Each front motor of our VTOL drone swings from 15° aft of upright to 95° forward. You design the piece between servo and motor; we need 800 a year.

The tilt axis is the datum. The servo has a driven disc on one side and a free-running one on the other, 20 across. Their outer faces are 51 apart, each with four M2.5 threads on a 14 mm circle, at 0°, 90°, 180° and 270°, and a hub screw in the centre. Between the discs the servo's housing fills everything within 26 of the axis. The motor is 36 across and takes four M3 screws from below on a 25 mm circle. Its axis must cross the tilt axis midway between the discs.

Thrust is up to 25 N, with 0.7 N m of motor torque. Fast tilting adds about 1 N m that tries to lift one side and press down the other. Keep the motor close to the axis. Outdoor use.

Two discs call for a U with a leg on each, so that neither bearing takes the 1 N m alone. That moment puts 1 / 0.053 = 19 N on a leg, and thrust adds 12.5 N. At the motor screws, 17.7 mm in from the leg, this gives about 560 N mm. The sheet has about 22 mm left there beside the holes, so at 2 thick the stress is 38 MPa. Aluminium 5052-H32 carries that easily and folds at an inside radius of 2 without cracking.

One laser-cut blank and two folds make it, then it is anodised. The legs stand 51 apart inside and are 22 wide, with round ends about the axis. The web widens to a 34 mm disc under the motor.

The motor's face is 32 above the axis. The underside is then at 30, and the motor's screw heads still clear the housing's 26 through the whole swing. Holes of 2.9 and 3.4 let both screw patterns settle, 6 mm holes clear the hub screws, and a 9 mm hole clears the motor's shaft.

The model, in CadQuery:

```python
"""Tilt bracket."""

import math
import cadquery as cq

M3_CLEAR = 3.4
DISC_HOLES = [(7, 0), (-7, 0), (0, 7), (0, -7)]
BRACKET_IN, BRACKET_THICK, BRACKET_BEND, BRACKET_TOP, BRACKET_WIDE, BRACKET_WEB_D = 25.5, 2, 2, 32, 22, 34
DISC_CLEAR, HUB_CLEAR, SHAFT_CLEAR, MOTOR_PCD = 2.9, 6, 9, 25
MOTOR_HOLES = [(MOTOR_PCD / 2 * math.cos(math.radians(a)), MOTOR_PCD / 2 * math.sin(math.radians(a))) for a in (45, 135, 225, 315)]


def bent_block(half_long, top, radius):
    """A block from the legs' ends up to top, with its two upper bends rounded."""
    return (
        cq.Workplane("XY", origin=(0, 0, -reach))
        .box(BRACKET_WEB_D + 2, 2 * half_long, top + reach, centered=(True, True, False))
        .edges("|X and >Z")
        .fillet(radius)
    )


def bracket_web_plan(half_long):
    plan = cq.Workplane("XY", origin=(0, 0, -reach))
    return (
        plan.rect(BRACKET_WIDE, 2 * half_long)
        .extrude(BRACKET_TOP + reach)
        .union(plan.circle(BRACKET_WEB_D / 2).extrude(BRACKET_TOP + reach))
        .edges("|Z")
        .edges(cq.selectors.BoxSelector((-reach - 1, -BRACKET_WEB_D / 2, -reach), (reach + 1, BRACKET_WEB_D / 2, BRACKET_TOP)))
        .fillet(4)
    )


out, reach = BRACKET_IN + BRACKET_THICK, BRACKET_WIDE / 2

bracket = (
    bent_block(out, BRACKET_TOP, BRACKET_BEND + BRACKET_THICK)
    .cut(bent_block(BRACKET_IN, BRACKET_TOP - BRACKET_THICK, BRACKET_BEND))
    .intersect(bracket_web_plan(out + 1))
)

# the legs' round ends
leg_ends = (
    cq.Workplane("XZ")
    .center(0, -(reach + 1) / 2)
    .rect(BRACKET_WIDE + 2, reach + 1)
    .extrude(out, both=True)
    .cut(cq.Workplane("XZ").circle(reach).extrude(out + 1, both=True))
)
bracket = bracket.cut(leg_ends)

disc_holes = (
    cq.Workplane("XZ")
    .pushPoints(DISC_HOLES)
    .circle(DISC_CLEAR / 2)
    .moveTo(0, 0)
    .circle(HUB_CLEAR / 2)
    .extrude(out, both=True)
)
bracket = bracket.cut(disc_holes)

# motor face: four M3 on a circle of 25
motor_holes = (
    cq.Workplane("XY", origin=(0, 0, 20))
    .pushPoints(MOTOR_HOLES)
    .circle(M3_CLEAR / 2)
    .moveTo(0, 0)
    .circle(SHAFT_CLEAR / 2)
    .extrude(BRACKET_TOP - 20)
)
bracket = bracket.cut(motor_holes)

result = bracket
```
